The thin floor of a drawer, 800 mm wide, needs a bearer under its middle, running the 387 mm from the drawer's front to its back. Measured down from the underside of the floor, the front offers an 8 mm dowel at 12.5 mm, standing out 24 mm, and the 12 mm thick back has a hole for a 3.5 x 40 mm wood screw at the same height; the ground is 60 mm down, and the drawer rolls over it in a dry room. Design for 100 N of bedding, all of it on the middle of the bearer, and for 6,000 pieces a year.

Strength hardly matters here. A pine bar 30 mm wide and 25 mm high sees 100 × 387 / 4 / 3125 = 3.1 MPa with the whole load at its middle. The height follows from the fixings: at 25 mm, the dowel and the screw both sit on the bar's centre line, with 8.5 mm of wood above and below the dowel. It also leaves 35 mm to the ground.

The 30 mm width gives the floor a broad seat. The floor just rests on the bar, so no screw heads come up among the bedding.

The bar is sawn square from planed stock and bored in a jig. The front end has an 8 mm bore, 25 mm deep, 1 mm more than the dowel needs. The back end has a 2.5 mm pilot, 29 mm deep, for the 28 mm of screw that comes through the back. It stays bare, since it is under the drawer.

The model, in CadQuery:

```python
"""Stiffener. The origin is at the bar's centre, 12.5 mm below the underside of the floor; z is up and the front end is at -y."""

import cadquery as cq

GLUE_ROOM = 1  # spare depth under the dowel
LEDGE_W = 25
LEDGE_H = 30
BOX_D = 387
BACK_T = 12
STIFFENER_W, STIFFENER_H = LEDGE_H, LEDGE_W  # same 25 x 30 stock as the ledges under the bed's slats, laid flat
DOWEL_D = 8
DOWEL_L = 35
DOWEL_SHORT = 11  # a dowel's length in the face of a board
LONG_SCREW = 40
PILOT = 2.5
END_BORE = DOWEL_L - DOWEL_SHORT + GLUE_ROOM


stiffener = (
    cq.Workplane("XY")
    .box(STIFFENER_W, BOX_D, STIFFENER_H)
    .faces("<Y")
    .workplane()
    .hole(DOWEL_D, END_BORE)
    .faces(">Y")
    .workplane()
    .hole(PILOT, LONG_SCREW - BACK_T + 1)
)

result = stiffener
```
